All exposed metal of a cabinet transformer is earthed through one push-on receptacle for a 6.3 x 0.8 mm blade, and this tab provides the blade. It mounts on an end face of the core's upper yoke, a stack of 0.5 mm steel sheets; the face is 14 mm high and 43 mm deep, and a weld groove takes its lowest 2 mm. The installer pushes the receptacle on by hand from behind, along the 43 mm direction, and it must not foul the yoke; only 5.5 mm is free beside the end face, the air is at 40 °C, and 20,000 tabs are needed a year.

A blade standing square to the end face would need its full 8 mm of length where only 5.5 mm is free. I lay the tab flat on the face instead, where it adds 0.8 mm, and let the blade run out past the back of the yoke. The receptacle then has air on both sides.

The tab is blanked from 0.8 mm stainless 304, which is the blade's own thickness, resists rust and has no plating to burn when welded.

- **Pad:** 8 mm wide and 14 mm long on the yoke, so the welds along its two edges cross about 14 x 0.96 / 0.5 = 27 sheets. On the 14 mm face it leaves room for a bead above and below, clear of the groove.
- **Neck:** the 8 mm width runs on for 2 mm, and its shoulders stop the receptacle short of the core.
- **Blade:** 6.3 x 8 mm, with a 1.7 mm hole 4.5 mm from the tip for the receptacle's detent. The tip is chamfered and bevelled so that it finds its way in.

The model, in OpenSCAD:

```openscad
// Earth tab.

$fn = 96;
eps = 0.01;

// push-on tab, IEC 61210
BLADE_W = 6.3;
BLADE_T = 0.8;
BLADE_L = 8;
BLADE_LEAD = 1;
BLADE_BEVEL = 10;

DETENT_D = 1.7;
DETENT_FROM_TIP = 4.5;

PAD_W = 8;
PAD_L = 14;
TAB_NECK = 2;

tip = TAB_NECK + BLADE_L;

module plan() {
    difference() {
        union() {
            translate([-PAD_W / 2, -PAD_L])
                offset(r = BLADE_T / 2) offset(delta = -BLADE_T / 2)
                    square([PAD_W, PAD_L + TAB_NECK]);
            polygon([
                [-BLADE_W / 2, 0],
                [BLADE_W / 2, 0],
                [BLADE_W / 2, tip - BLADE_LEAD],
                [BLADE_W / 2 - BLADE_LEAD, tip],
                [-BLADE_W / 2 + BLADE_LEAD, tip],
                [-BLADE_W / 2, tip - BLADE_LEAD]
            ]);
        }
        translate([0, tip - DETENT_FROM_TIP])
            circle(d = DETENT_D);
    }
}

// bevels of the tip
module bevels() {
    bevel = (BLADE_LEAD + eps) * tan(BLADE_BEVEL);
    rotate([90, 0, 90])
        linear_extrude(2 * BLADE_W, center = true) {
            polygon([
                [tip - BLADE_LEAD, 0],
                [tip - BLADE_LEAD, -eps],
                [tip + eps, -eps],
                [tip + eps, bevel]
            ]);
            polygon([
                [tip - BLADE_LEAD, BLADE_T],
                [tip + eps, BLADE_T - bevel],
                [tip + eps, BLADE_T + eps],
                [tip - BLADE_LEAD, BLADE_T + eps]
            ]);
        }
}

difference() {
    linear_extrude(BLADE_T) plan();
    bevels();
}
```
